- Block that carries a spray nozzle on an upright slide and splits the paint flow between nozzle and return.
- Datum: nozzle axis at the block's mid-height; x rearward, y right, z up.
- Ports, all G1/4, 9 mm deep: supply hose on top, nozzle holder below on the same axis, return valve on the right. The last two have 22 mm lock nuts that seal on the block's face.
- Slide: a flat strip 3.04 mm thick, its face at x = -52, 30 mm wide, centred on y = -36. Two 6 mm guide pins at z = ±13.
- Clamp: knob with a 25 mm long M6 stud at z = 0, through block and strip into a 6.35 mm threaded plate.
- Side frames at y = ±72.
- Up to 5 bar of water-based paint, flushed with water.
- 400 a year.

Nozzle and slide lie 52 mm apart in x and 36 mm in y, so the block becomes an L: a 30 mm wide body and a foot on the strip. I mill it from 6061 and anodise it against paint and water. It measures 67 x 66 x 40 mm and weighs about 0.26 kg.

The 30 mm body gives each 22 mm lock nut a full sealing face. It also leaves 8.4 mm of wall round the port threads, far more than 5 bar needs.

The passages are two straight 11.8 mm bores that meet in the middle and open only at the ports. They need no plugs, and a brush reaches all of them.

The foot is 16 mm thick. With the strip that uses 19 mm of the stud and leaves 6 mm of thread in the plate behind. The inner corner has an 8.5 mm radius, so a stout cutter can clear it.

CAD program (CadQuery, mm):

```python
"""Manifold. The nozzle's slider and the tee of the paint circuit: in at the top, nozzle below, return valve to the right."""

import cadquery as cq

PLATE = 3.04
CLEAR = {3: 3.4, 4: 4.5, 5: 5.5, 6: 6.6, 8: 9}
PORT_D = 13.16
PORT_CORE = 11.8
PORT_DEPTH = 9
BEAM_X = -45
NOZZLE_X = 10
NOZZLE_RAIL_Y = -36
NOZZLE_RAIL_WIDTH = 30
MANIFOLD_H = 40
MANIFOLD_WIDTH = 30
MANIFOLD_FOOT = 16
MANIFOLD_FILLET = 8.5
MANIFOLD_BACK, MANIFOLD_BRANCH, MANIFOLD_CORNER = BEAM_X + PLATE - NOZZLE_X, 15, 3
GUIDE_PIN_D = 6
GUIDE_PIN_Z = 13

half, foot, left = MANIFOLD_WIDTH / 2, MANIFOLD_BACK + MANIFOLD_FOOT, NOZZLE_RAIL_Y - NOZZLE_RAIL_WIDTH / 2

# L-shaped body
manifold = (
    cq.Workplane("XY")
    .polyline([
        (MANIFOLD_BACK, left),
        (foot, left),
        (foot, -half),
        (half, -half),
        (half, MANIFOLD_BRANCH),
        (MANIFOLD_BACK, MANIFOLD_BRANCH),
    ])
    .close()
    .extrude(MANIFOLD_H / 2, both=True)
    .edges("|Z and (<X or >X or <Y)")
    .fillet(MANIFOLD_CORNER)
    .edges(cq.selectors.NearestToPointSelector((foot, -half, 0)))
    .fillet(MANIFOLD_FILLET)
)

# Ports: top, bottom and branch
manifold = (
    manifold
    .faces(">Z").workplane(origin=(0, 0, 0))
    .cboreHole(PORT_CORE, PORT_D, PORT_DEPTH)
    .faces("<Z").workplane(origin=(0, 0, 0))
    .hole(PORT_D, PORT_DEPTH)
    .faces(">Y").workplane(origin=(0, 0, 0))
    .cboreHole(PORT_CORE, PORT_D, PORT_DEPTH, MANIFOLD_BRANCH)
)

# Screw and guide pins through the foot
manifold = (
    manifold
    .faces("<X").workplane(origin=(0, NOZZLE_RAIL_Y, 0))
    .hole(CLEAR[6])
    .faces("<X").workplane(origin=(0, NOZZLE_RAIL_Y, 0))
    .pushPoints([(0, -GUIDE_PIN_Z), (0, GUIDE_PIN_Z)])
    .hole(GUIDE_PIN_D)
)

result = manifold
```
